- Receives a drone's quick-change payload and hangs under a flat plate.
- Datum: port axis; x left, y aft, z from the floor.
- Plate: underside at z 201. Three M2.5 screws come down through it, on a radius of 23 at -30°, 90° and 210°.
- Payload: neck 32 across, top at 197, with a flange below 189. Two ears, 38 across, from z 192 to 195: the rear one 10 wide, the front one 15.
- The payload enters turned 60° anticlockwise, seen from above, and twists back to a stop. It must not go in reversed.
- A rocking catch drops in behind the rear ear. It lies between z 192 and 201, turns 21° about (-15, 19.5) and has a 3.4 bore. Its spring, 3.4 across, starts at (-22, 12) and points aft.
- Load: 25 N downward. Vibration and rain.
- 6,000 a year.

Officers twist payloads in and out daily, so the ledge should be metal. Its gaps, stops and catch seat would be slow to mill, and die casting in A380 forms them all; only the three M2.5 threads are cut.

The mouth is bored 32.4 and the ledge is 2.8 thick. The ears rest on it over about 2.7 × 25 = 68 mm², so 25 N presses with 0.4 MPa. Two gaps let the ears through 60° from their final place, with 0.2 of play round the neck. They are as unequal as the ears, and this bars the reversed payload: its 15 wide ear can't pass the 10.8 wide gap. A rib inside bars a twist the wrong way. Two more ribs stop the ears at the end of the twist.

At the rear right the wall opens into a window with a shelf, where a cast post carries the catch and a lug seats its spring. Both are open above, so they drop in and the plate shuts them in. The ring's outside is about 44 mm, with screw bosses standing out from it.

CAD program (build123d, mm):

```python
"""Port ring."""

from collections import namedtuple
from math import atan2, cos, radians, sin, tan
from build123d import *

CUT, KEEP = Mode.SUBTRACT, Mode.INTERSECT
UP = (0, 0, 1)
AFT = (0, 1, 0)
SIDES = (-1, 1)
Bore = namedtuple("Bore", "places d start depth kind", defaults=["clear"])  # start: below the screw's head


def spot(point, way=UP):
    """A place whose z points along way."""
    return Plane(point, z_dir=way).location


def polar(r, angle, about=(0, 0)):
    return about[0] + r * cos(radians(angle)), about[1] + r * sin(radians(angle))


def oblong(x0, x1, y0, y1):
    return [(x0, y0), (x1, y0), (x1, y1), (x0, y1)]


def centred(w, h, x=0, y=0):
    return oblong(x - w / 2, x + w / 2, y - h / 2, y + h / 2)


def about_y(half):
    return [*half, *[(-x, y) for x, y in half[::-1]]]


def outline(points, r=0, z=0, at=Plane.XY, inset=0):
    """A polygon with corners of radius r, drawn in by inset, at height z over a plane."""
    at = Plane(at) if isinstance(at, Location) else at
    p = [Vector(*q) for q in points]
    if sum(a.cross(b).Z for a, b in zip(p, p[1:] + p[:1])) < 0:
        p.reverse()
    corners = []
    for a, b, c in zip(p[-1:] + p[:-1], p, p[1:] + p[:1]):
        u, v = (b - a).normalized(), (c - b).normalized()
        half = atan2(u.cross(v).Z, u.dot(v)) / 2
        inward = Vector(-(u + v).Y, (u + v).X).normalized()
        b = b + inward * (inset / cos(half)) + Vector(0, 0, z)
        radius = r and (max(r - inset, 0.5) if half > 0 else -max(r + inset, 0.5))
        run, bulge = radius * tan(half), radius * (1 / cos(half) - 1)
        corners.append([at.from_local_coords(q) for q in (b - u * run, b + inward * bulge, b + v * run)])
    edges = []
    for this, following in zip(corners, corners[1:] + corners[:1]):
        if r:
            edges.append(Edge.make_three_point_arc(*this))
        edges.append(Edge.make_line(this[2], following[0]))
    return Face(Wire(edges))


def stack(points, r, levels, at=Plane.XY):
    """The sections of a drafted or chamfered body: one outline at each (height, inset)."""
    return [outline(points, r, z, at, inset) for z, inset in levels]


def turned(profile, at=Location()):
    """A profile of (radius, height) and the axis to revolve it about."""
    return at * outline(profile, at=Plane.XZ), Axis.Z.located(at)


def cones(places, d0, z0, d1, z1):
    """Drafted bosses or cored holes, from diameter d0 at height z0 up to d1 at z1."""
    return [place * Solid.make_cone(d0 / 2, d1 / 2, z1 - z0, Plane.XY.offset(z0)) for place in places]


PITCH = {2: 0.4, 2.5: 0.45, 3: 0.5, 4: 0.7, 8: 0.5, 12: 0.75, 34: 1.5}


def drillings(bores):
    """What drills and taps take away; a blind thread ends in two pitches of core hole and the drill's point."""
    tools = []
    for b in bores:
        end = b.start + b.depth
        profile = [(0, 1 - b.start), (b.d / 2, 1 - b.start), (b.d / 2, -end), (0, -end)]
        if b.kind == "blind tap":
            core, floor = (b.d - PITCH[b.d]) / 2, end + 2 * PITCH[b.d]
            profile[-1:] = [(core, -end), (core, -floor), (0, -floor - 0.6 * core)]
        tools += [place * Solid.revolve(turned(profile)[0], 360, Axis.Z) for place in b.places]
    return tools


PLATE_Z = 201
PLATE_T = 2
RING_Z = 189
RING_LIP = 192
NECK_R = 16
EAR_R = 19
EAR_TOP = 195
BAYONET_TURN = 60
BAYONET_PLAY = 0.2
PORT_BOLTS = [polar(23, a) for a in (-30, 90, 210)]
PORT_SCREWS = [spot((x, y, PLATE_Z + PLATE_T + 2)) for x, y in PORT_BOLTS]
EAR_HALVES = {1: 5, -1: 7.5}  # the rear ear is narrower than the front one, so a payload enters one way only
CATCH_PIVOT = (-15, 19.5)
CATCH_POST = 3.2
CATCH_FACE = 15.5
CATCH_TAIL = -27
CATCH_SPRING = spot((-22, 12, 199.15), AFT)
CATCH_SPRING_D = 3.4
CATCH_SPRING_LENGTH = 9.2
RING_BORES = [Bore(PORT_SCREWS, 2.5, PLATE_T + 2, 7, "blind tap")]


def ear(side, play=0, z0=RING_LIP, z1=EAR_TOP):
    """A bayonet ear, side 1 the rear and -1 the front one; with play, the gap that it passes."""
    half = EAR_HALVES[side] + 2 * play
    with BuildPart(mode=Mode.PRIVATE) as lug:
        revolve(*turned(oblong(NECK_R - 1, EAR_R + play, z0, z1)))
        extrude(outline(about_y([(half + 0.2, 0), (half, side * 20)])), z1, mode=KEEP)
    return lug.part


def spring_slot():
    """Open above, where the damper plate covers it."""
    x, y, z = CATCH_SPRING.position
    plan = centred(CATCH_SPRING_D + 0.4, CATCH_SPRING_LENGTH, x, y + CATCH_SPRING_LENGTH / 2)
    return stack(plan, 0.5, [(z - CATCH_SPRING_D / 2 - 0.1, 0), (PLATE_Z, -0.05)])


def catch_window():
    return stack(oblong(-30, -4.4, CATCH_FACE, 26), 0, [(RING_LIP, 0), (PLATE_Z, -0.25)])


drilled = True

under, (post_x, post_y) = RING_Z + BAYONET_PLAY, CATCH_PIVOT
with BuildPart() as ring:
    revolve(*turned([(0, under), (21, under), (22, RING_Z + 1), (22.4, PLATE_Z), (0, PLATE_Z)]))
    add(cones([Pos(*p) for p in PORT_BOLTS], 5.4, RING_Z + 1.5, 6.2, PLATE_Z))
    # For the catch: a lug that seats its spring, a shelf, a window in the wall, and its post
    loft(stack(oblong(CATCH_TAIL, -12, 10, CATCH_FACE), 1, [(under, 0.25), (PLATE_Z, 0)]), ruled=True)
    loft(stack([(CATCH_TAIL + 0.3, 12), (-5, 12), (-5, post_y + 2.4), (post_x - 3, post_y + 4), (CATCH_TAIL + 0.3, CATCH_FACE + 1.5)], 1.5, [(under, 0.1), (RING_LIP, 0)]), ruled=True)
    loft(catch_window(), ruled=True, mode=CUT)
    loft(spring_slot(), ruled=True, mode=CUT)
    add(cones([Pos(*CATCH_PIVOT)], CATCH_POST, RING_LIP, CATCH_POST - 0.2, PLATE_Z - 0.1))
    revolve(*turned([(0, RING_LIP), (EAR_R + 0.2, RING_LIP), (EAR_R + 0.7, PLATE_Z), (0, PLATE_Z)]), mode=CUT)
    # A stop for each ear at the end of the twist, and a rib beside the front gap that bars a twist the wrong way
    for angle, start in ((0, EAR_HALVES[1] + 0.1), (180, EAR_HALVES[-1] + 0.1), (180 + BAYONET_TURN, -EAR_HALVES[-1] - 3.5)):
        loft(stack(oblong(start, start + 3, 11, EAR_R - 0.2), 0, [(RING_LIP, 0), (EAR_TOP, 0.05)], Rot(0, 0, angle)), ruled=True)
    revolve(*turned([(0, RING_Z), (NECK_R + 0.8, RING_Z), (NECK_R + BAYONET_PLAY, RING_Z + 0.6), (NECK_R + 0.4, EAR_TOP), (0, EAR_TOP)]), mode=CUT)
    add([Rot(0, 0, BAYONET_TURN) * ear(s, BAYONET_PLAY, RING_Z, RING_LIP) for s in SIDES], mode=CUT)
    if drilled:
        add(drillings(RING_BORES), mode=CUT)

result = ring.part
```
